Two side thrusters each need a hub that ties four blades to the motor's shaft, so we use four a year.

Measure from the hub's fore face, which runs 5 mm clear of a motor nose 60 mm across. The stainless shaft is 17.01 mm in diameter and enters 35 mm. A grooved cross pin, 5 mm across and 50 mm long, passes through hub and shaft 9 mm from that face and carries all the load. The blades are 3 mm stainless plate, welded on 33 mm from the face. Their roots are 38 mm wide and set at 11° to the plane of rotation.

Motor torque is 6.2 N m, with 16 at peak, and the push is 200 N either way. The hub runs in sea water at 800 rpm.

The blades are welded stainless plate, so the hub is 316 as well, turned from bar. I make it 56 mm across. A root then takes about 84° of the circumference, so four fit with a few degrees between them for the weld, and the hub follows on from the 60 mm motor nose without a step that matters.

The cylinder is 50 mm long, which keeps the blades' welds well away from the pin. A 30 mm cone behind it closes the flow.

The bore is 17.04 mm, a close sliding fit, and 36 mm deep, so the shaft never bottoms. At 16 N m the pin shears with 16 / 0.017 = 940 N at each side of the shaft, or 48 MPa. Its hole is simply drilled, which is all that a grooved pin needs, and the pin's ends lie 3 mm inside the surface, where they can't catch weed or line.

The model, in build123d:

```python
"""Thruster hub. The fore face lies at z = 142, and z runs from there toward the cone."""

from collections import namedtuple
from math import cos, radians, sin, tan
from build123d import *

BODY_LEN = 125
FAN_Z = BODY_LEN + 17
FAN_HUB_R = 28
Via = namedtuple("Via", "u v")  # a point that an arc passes on its way between two corners
HIGH = (Align.CENTER, Align.CENTER, Align.MAX)


def outline(*corners, bevel=False):
    """A face through corners (u, v). A third number rounds that corner, or chamfers it with bevel."""
    points, ends, edges = [Vector(c[0], c[1]) for c in corners], [], []
    for k, (corner, p) in enumerate(zip(corners, points)):
        if len(corner) == 2:
            ends.append((p, p))
            continue
        a, b = (points[k - 1] - p).normalized(), (points[(k + 1) % len(points)] - p).normalized()
        half = radians(a.get_angle(b)) / 2
        back = corner[2] if bevel else corner[2] / tan(half)
        ends.append((p + a * back, p + b * back))
    for k, corner in enumerate(corners):
        (start, end), after = ends[k], (k + 1) % len(corners)
        if isinstance(corner, Via):
            edges.append(Edge.make_three_point_arc(ends[k - 1][1], start, ends[after][0]))
            continue
        if len(corner) == 3:
            edges.append(Edge.make_line(start, end) if bevel else Edge.make_tangent_arc(start, points[k] - start, end))
        if not isinstance(corners[after], Via) and (ends[after][0] - end).length > 1e-6:
            edges.append(Edge.make_line(end, ends[after][0]))
    return Face(Wire(edges))


def section(*corners):
    """Half of a round piece, as (radius, z) or (radius, z, chamfer)."""
    return Plane.XZ * outline(*corners, bevel=True)


def polar(r, angle, about=(0, 0)):
    return about[0] + r * cos(radians(angle)), about[1] + r * sin(radians(angle))


def facing(point, way, x=None):
    return Location(Plane(tuple(point), x_dir=x, z_dir=way))


def drill(d, depth, *places):
    with Locations(*places):
        Cylinder(d / 2, depth, align=HIGH, mode=Mode.SUBTRACT)


def cross_hole(d, z, length, angle=0):
    drill(d, length, facing((*polar(length / 2, angle), z), (*polar(1, angle), 0)))


FAN_PIN_Z = FAN_Z + 9
r = FAN_HUB_R
start = FAN_Z
length = 50
cone = 30
shaft_r = 8.5
depth = 36
pin = 5
pin_z = FAN_PIN_Z

with BuildPart() as boss:
    revolve(section((shaft_r + 0.02, start, 0.5), (r, start, 1), (r, start + length), (r / 5, start + length + cone), (0, start + length + cone), (0, start + depth), (shaft_r + 0.02, start + depth)), Axis.Z)
    cross_hole(pin, pin_z, 2 * r)

result = boss.part
```
